Design the arm of a scrubber's drive pedal. It turns 14° about a cross axis, which is the datum; "ahead" is toward the toes.

- Pivot bush: 12 mm outside, 7 mm long, pressed in.
- Chassis plate: 30 mm below the axis; it may serve as a stop.
- Foot pad: underside 113 mm up, 94 to 140 mm ahead; the foot may press as far as 152 mm ahead.
- Floor slot: 14 mm wide, 60 to 63 mm up, open from 62 mm ahead onward.
- Return spring: upright, 12.8 mm inside, 40 mm ahead, top at 11 mm up.
- Position sender: plunger 70 mm ahead, tip at 11 mm up, stroke 20 mm.
- Proximity switch in the chassis plate, 48 mm behind; it must see steel 2 mm away only when the pedal is released.
- Foot load 500 N, up to 28 mm sideways. Wet shoes. 400 a year.

Everything the arm touches lies in one upright plane, so a single laser-cut profile can do all the jobs. I use 8 mm S235: it holds the 7 mm bush and leaves 3 mm each side in the floor slot. A laser is too coarse for a press fit, so the bush's hole is cut small and reamed to 12 H7.

The profile contains both stops. A foot behind the pivot rests on the chassis plate when the pedal is released; a heel 100 mm ahead meets the plate at 14°. So a hard kick goes straight into the chassis, and nothing needs adjusting. The tail runs on to 56 mm behind and hovers 2 mm over the switch.

A straight lower edge 11 mm up meets spring and sender. A tooth 8 mm deep reaches into the spring and keeps it in place. At 70 mm ahead the sender moves about 17 mm of its 20.

The neck through the floor is about 20 mm wide. 500 N at the pad's corner gives 35 N m fore and aft and 14 N m sideways, together about 130 MPa.

CAD program (CadQuery, mm):

```python
"""Pedal arm. About its pivot, with y to the rear and z up; the foot under the tail is its upper stop, the heel its lower one, and a tooth seats the spring."""

import math
import cadquery as cq

TANK_BASE = 315
LUG = 8
PEDAL_Y = -60
PEDAL_Z = 345
PEDAL_SWING = 14
PEDAL_SPRING_Y = -100
PEDAL_UNDER = 356
PEDAL_TOP = 458
PEDAL_SWITCH_Y, PEDAL_SWITCH_GAP = -12, 2  # it sees the tail of the released pedal, and then takes the controller's enable away
BUSH_D = 12


def sin(degrees):
    return math.sin(math.radians(degrees))


def cos(degrees):
    return math.cos(math.radians(degrees))


floor, under, top, spring, reach = TANK_BASE - PEDAL_Z, PEDAL_UNDER - PEDAL_Z, PEDAL_TOP - PEDAL_Z, PEDAL_SPRING_Y - PEDAL_Y, 100
heel, tail, flag = (floor + reach * sin(PEDAL_SWING)) / cos(PEDAL_SWING), PEDAL_SWITCH_Y - PEDAL_Y + 8, floor + PEDAL_SWITCH_GAP

# corners (y, z) or (y, z, radius)
corners = [(36, floor), (38, flag), (tail, flag), (tail, flag + 9, 4), (16, 18, 16), (-62, 38, 24), (-72, 62, 40), (-100, top - 10, 12), (-94, top), (-140, top), (-120, top - 14, 16), (-90, 56, 24), (-106, 14, 10), (-reach, heel),
           (8 - reach, heel + 1), (16 - reach, under, 3), (spring - 4.5, under), (spring - 4, under - 8), (spring + 4, under - 8), (spring + 4.5, under), (-24, under, 4),
           (-14, -16, 8), (16, -16, 8), (26, floor)]

arm = cq.Workplane("YZ").polyline([c[:2] for c in corners]).close().extrude(LUG / 2, both=True)
for y, z, radius in [c for c in corners if len(c) == 3]:
    arm = arm.edges("|X").edges(cq.selectors.NearestToPointSelector((0, y, z))).fillet(radius)
arm = arm.cut(cq.Workplane("YZ").circle(BUSH_D / 2).extrude(LUG, both=True))

result = arm
```
